Two folding blades of a drone rotor swing on steel sleeves, 14 mm outside and 8.2 mm bore, standing 76 mm apart on the motor with an M8 bolt through each; this part closes their upper ends. Below the sleeves' top plane each blade has a round root 40 mm across between 1 mm and 11 mm down, and a shank about 34 mm wide at 23 mm from the sleeve's axis, its edges 6 mm down. It must swing freely and must stop near 97° to either side. At the rated 2,050 rpm each blade pulls outward with about 3.7 kN, half of it at this end, and on half of the motors a fixed 18 mm pipe runs through the rotor's centre. It works in rain and spray; 240,000 are needed a year.

The two blades pull in opposite directions, so a bar from sleeve to sleeve lets the forces cancel. A fixed pipe may pass through the middle, so the bar needs a 22 mm hole there, which leaves 2 mm round the pipe. I widen the middle to a 46 mm disc, 5 mm thick. The metal beside the hole is then at least 114 mm², and 1,850 N gives 16 MPa in plain tension.

That low stress suits die-cast A380, which gives the whole shape with no machining. The flanks have generous draft, and the casting is tumbled and dipped in black acrylic e-coat, 0.02 mm thick. Powder, at 0.06 to 0.1 mm a face, would narrow the bolt holes to 8.0 to 8.1 mm and creep under the bolts, which would then lose their grip.

Round the bolts the clamp is 6 mm thick, with 8.2 mm holes that match the sleeves. Four pegs, 7 mm across at the root, reach 9 mm down beside the blade roots and stop the swing. They stand clear of the round roots and meet only the blades' shanks. With both bolts out, blades and sleeves slide away sideways, so a blade can be changed without drawing the pipe.

CAD program (CadQuery, mm):

```python
"""Blade clamp. z = 0 on the two sleeves. With its bolts out, blades and sleeves slide out sideways, also where the fixed pipe runs through the rotor."""

import math
import cadquery as cq

BLADE_PIVOT = 38
CLAMP_T = 6
CLAMP_HOLE = 22
PIVOT_BORE = 8.2
BLADE_STOPS = [(a * 14.8, b * 20.5) for a in (1, -1) for b in (1, -1)]
Z = cq.Vector(0, 0, 1)


def tan(degrees):
    return math.tan(math.radians(degrees))


def peg(at, along, d, length, draft):
    """A round boss or bore, d across at its foot, that narrows by its draft."""
    return cq.Solid.makeCone(d / 2, d / 2 - length * tan(draft), length, cq.Vector(*at), along)


CLAMP_HUB_T = CLAMP_T - 1

rib = cq.Workplane("XY").rect(2 * BLADE_PIVOT, 25).extrude(CLAMP_T - 1.5, taper=12)
slab = (
    cq.Workplane("XY")
    .placeSketch(cq.Sketch().rect(40, 51).vertices().fillet(5))
    .extrude(3, taper=4)
)

clamp = cq.Workplane(obj=peg((0, 0, 0), Z, 46, CLAMP_HUB_T, 12)).union(rib).union(slab)
for x, y in BLADE_STOPS:
    clamp = clamp.union(peg((x, y, 0), -Z, 7, 9, 2))
for s in (1, -1):
    clamp = clamp.union(peg((s * BLADE_PIVOT, 0, 0), Z, 29, CLAMP_T, 20))
    clamp = clamp.cut(peg((s * BLADE_PIVOT, 0, 0), Z, PIVOT_BORE, CLAMP_T, -2))
clamp = clamp.cut(peg((0, 0, 0), Z, CLAMP_HOLE, CLAMP_T, -2))

result = clamp
```
